The job is a planet carrier between the two stages of a gearbox. It collects torque from three planet pins and passes it to a sun gear on its own axis.

The sun's end is a hardened 24-tooth profile, module 0.9, 20 degrees: root 19.35, tips ground to 22.06, each tooth 0.02 thin. It is 7 mm long from a shoulder, which is your datum. The corner between tips and shoulder has a 0.2 radius.

The pins are hardened, 10.00 in diameter with a 1 mm lead-in, on a 40.5 mm circle. They are 16.8 long under the head. Planet and two washers take 11.0 of that and need 0.3 of end play. The washers, 16 across, rub on the carrier's rear face.

Around the carrier is a ring gear bored 63.3. Pin heads of the other stage pass 0.7 in front of the datum.

Peak torque is 48 N m in both directions: 790 N on each pin, 5.65 from the rear face. Greased; 4,000 a year.

This is a disc 56 across and 7 thick, as long as the sun's profile. It clears the ring by 3.65 mm all round. Toughened 42CrMo4 holds the press fits without hardening afterward, which could distort the pin circle. It is turned from bar, broached and reamed.

The bore is 20.0, with 24 broached gaps out to 22.00. The sun's tips press in with 0.06 mm of interference and centre the disc. The flanks have 0.04 of play, so they do not fight the tips for the centring.

The bore's front chamfer goes out to 22.6 at 45 degrees, turned before broaching. A plain 0.3 mm chamfer would end at 20.6 and leave the gaps sharp at 22.00. They would catch on the 0.2 radius at the sun's shoulder, which could hold the disc up to 0.2 mm off the datum. That radius ends at 22.46, so the disc now seats on the shoulder. The chamfer shortens the disc's teeth by 1.3 mm at the bore and by 0.3 mm at 22.00.

Each pin hole is 5.5 deep: 16.8 less the planet's 11.3. The pin stops on a flat floor, 1.5 thick, and the end play comes out right. A 4 mm vent lets trapped air and grease escape. The holes are reamed to 9.97 for a 0.03 press, and their last 0.5 mm stays at the drilled 9.8. Between hole and spline 4.3 mm of steel remains.

The part in build123d (millimetres):

```python
"""First carrier."""

import math
from collections import namedtuple
from types import SimpleNamespace
from build123d import *

BREAK = 0.3
LEAD = 0.5
PRESS = 0.03
Bearing = namedtuple("Bearing", "code bore outer width land edge grams")
B7205 = Bearing("7205 B-2RS", 25, 52, 15, 33.6, 1, 130)  # 40 degrees of contact; two stand back to back and bear as if 50 apart
BORE_CLIP = SimpleNamespace(t=2, groove=55, slot=2.15, edge=4.5, lug=6.7, back=4.7, hole=2.5, gap=7.6)  # DIN 472 52 x 2
MODULE, PRESSURE_ANGLE, THINNED = 0.9, 20, 0.02  # each tooth is thinned by half the backlash of a mesh
RING_TEETH, PLANETS = 72, 3
OUTPUT_STAGE = SimpleNamespace(sun=24, planet=24, face=16, plate=11)
INPUT_STAGE = SimpleNamespace(sun=18, planet=27, face=10, plate=7)
for stage in (OUTPUT_STAGE, INPUT_STAGE):
    stage.ratio = 1 + RING_TEETH / stage.sun
    stage.radius = MODULE * (stage.sun + stage.planet) / 2
PIN_D = 10
PIN_HEAD_T = 1.2
PIN_DRILL, PIN_FLOOR, PIN_VENT = 9.8, 1.5, 4  # a pin is pressed down to the flat floor of its hole, which sets the planet's end play
PLANET_PLAY = 0.3
WASHER_T = 0.5
FRONT_BEARING_Z = -2
MIDDLE_CLIP_Z = FRONT_BEARING_Z + B7205.width
REAR_BEARING_Z = MIDDLE_CLIP_Z + BORE_CLIP.t
SHAFT_SHOULDER_Z = REAR_BEARING_Z + B7205.width
FIRST_CARRIER_D = 56
CARRIER_GAP = 0.7
OUTPUT_STAGE.z = SHAFT_SHOULDER_Z + 1 + OUTPUT_STAGE.plate  # the face that the pins stand on
for stage in (OUTPUT_STAGE, INPUT_STAGE):
    stage.pin = stage.face + 2 * WASHER_T + PLANET_PLAY
FIRST_CARRIER_Z = OUTPUT_STAGE.z + OUTPUT_STAGE.pin + PIN_HEAD_T + CARRIER_GAP
INPUT_STAGE.z = FIRST_CARRIER_Z + INPUT_STAGE.plate
SPLINE_D, SPLINE_PLAY = 22, 0.04  # the outside diameter of the broached gaps, and their play on the sun's flanks
SPLINE_CHAMFER_D = 22.6  # the bore's front chamfer reaches past the gaps, to clear the 0.2 radius at the sun's shoulder
Round, Bevel = namedtuple("Round", "size"), namedtuple("Bevel", "size")


def polar(r, angle):
    return r * math.cos(math.radians(angle)), r * math.sin(math.radians(angle))


def bolt_circle(diameter, count, start):
    return [polar(diameter / 2, start + 360 * k / count) for k in range(count)]


def trace(points, closed=True):
    """The path through corners (a, b) or (a, b, Round or Bevel), as (point, radius): an arc leads to the point if the radius isn't 0, to the left if it is positive."""
    path = []
    for k, corner in enumerate(points):
        here = Vector(*corner[:2])
        if len(corner) == 2 or not closed and k in (0, len(points) - 1):
            path.append(((here.X, here.Y), 0))
            continue
        back, ahead = ((Vector(*p[:2]) - here).normalized() for p in (points[k - 1], points[(k + 1) % len(points)]))
        size, arc = corner[2].size, isinstance(corner[2], Round)
        reach = size / math.tan(math.radians(back.get_angle(ahead)) / 2) if arc else size
        start, end = here + back * reach, here + ahead * reach
        path += [((start.X, start.Y), 0), ((end.X, end.Y), math.copysign(size, ahead.cross(back).Z) if arc else 0)]
    return path


def arc_centre(a, b, radius):
    """The centre of the short arc from a to b, which turns left if the radius is positive."""
    chord = math.dist(a, b)
    off = math.copysign(math.sqrt(max(radius**2 - chord**2 / 4, 0)), radius) / chord
    return (a[0] + b[0]) / 2 - off * (b[1] - a[1]), (a[1] + b[1]) / 2 + off * (b[0] - a[0])


def arc(a, b, radius):
    centre = Vector(arc_centre(a, b, radius))
    return Edge.make_three_point_arc(a, centre + ((Vector(a) + Vector(b)) / 2 - centre).normalized() * abs(radius), b)


def outline(points, plane=Plane.XY):
    """The sketch inside those corners."""
    path = trace(points)
    edges = [arc(a, b, r) if r else Edge.make_line(a, b) for (a, _), (b, r) in zip(path[-1:] + path, path) if math.dist(a, b) > 1e-6]
    face = Face(Wire(edges))
    return plane.location * (face if face.normal_at().Z > 0 else -face)


def half_section(profile):
    """The sketch of a turned piece, from corners (diameter, z)."""
    return outline([(p[0] / 2, *p[1:]) for p in profile], Plane.XZ)


def root_diameter(teeth):
    return MODULE * (teeth - 2.5)


def flank(teeth, low, high, thinned):
    """Points (radius, half the tooth's angle) up an involute flank between two diameters."""
    pitch, angle = MODULE * teeth / 2, math.radians(PRESSURE_ANGLE)
    base = pitch * math.cos(angle)
    start = max(low / 2, base)
    involute = lambda a: math.tan(a) - a
    half = (math.pi * MODULE / 2 - thinned) / (2 * pitch) + involute(angle)
    radii = [start + (high / 2 - start) * share for share in (0, 0.12, 0.3, 0.62, 1)]
    points = [(r, math.degrees(half - involute(math.acos(base / r)))) for r in radii]
    return [(low / 2, points[0][1])] * (low / 2 < base) + points


def toothed(teeth, low, high, thinned, z=0, start=0):
    """The sketch of a wheel's teeth between two diameters, the first at the start angle."""
    side, edges = flank(teeth, low, high, thinned), []
    for k in range(teeth):
        middle = start + 360 * k / teeth
        rising, falling = ([polar(r, middle + way * a) for r, a in side] for way in (-1, 1))
        for points in (rising, falling):
            edges += [Edge.make_three_point_arc(*points[-5:-2]), Edge.make_three_point_arc(*points[-3:])] + [Edge.make_line(*points[:2])] * (len(points) > 5)
        edges += [arc(rising[-1], falling[-1], high / 2), arc(falling[0], polar(low / 2, middle + 360 / teeth - side[0][1]), low / 2)]
    return Pos(0, 0, z) * Face(Wire(edges))


def pin_places(stage):
    return bolt_circle(2 * stage.radius, PLANETS, 0)


def pin_hole(stage):
    """A reamed hole with a flat, vented floor, running down -z from its mouth."""
    depth, d = stage.plate - PIN_FLOOR, PIN_D - PRESS
    with BuildPart(mode=Mode.PRIVATE) as hole:
        revolve(half_section([(0, 0), (PIN_D + 2 * BREAK, 0), (d, -BREAK), (d, LEAD - depth), (PIN_DRILL, LEAD - depth), (PIN_DRILL, -depth), (PIN_VENT, -depth), (PIN_VENT, -stage.plate), (0, -stage.plate)]), Axis.Z)
    return hole.part


def ring_profile(bore, outer, length, inner_edge=BREAK, outer_edge=BREAK):
    return [(bore, 0, Bevel(inner_edge)), (outer, 0, Bevel(outer_edge)), (outer, length, Bevel(outer_edge)), (bore, length, Bevel(inner_edge))]


SPLINE_BORE, SPLINE_START = root_diameter(OUTPUT_STAGE.sun) + 0.65, -180 / OUTPUT_STAGE.sun
SPLINE_GAPS = (OUTPUT_STAGE.sun, SPLINE_BORE - 0.2, SPLINE_D, THINNED - SPLINE_PLAY)
FIRST_CARRIER = [(SPLINE_BORE, 0, Bevel((SPLINE_CHAMFER_D - SPLINE_BORE) / 2)), *ring_profile(SPLINE_BORE, FIRST_CARRIER_D, INPUT_STAGE.plate, outer_edge=LEAD)[1:]]

with BuildPart() as carrier:
    revolve(half_section(FIRST_CARRIER), Axis.Z)
    extrude(toothed(*SPLINE_GAPS, start=SPLINE_START), INPUT_STAGE.plate, (0, 0, 1), mode=Mode.SUBTRACT)
    with Locations((0, 0, INPUT_STAGE.plate)), Locations(*pin_places(INPUT_STAGE)):
        add(pin_hole(INPUT_STAGE), mode=Mode.SUBTRACT)

result = carrier.part
```
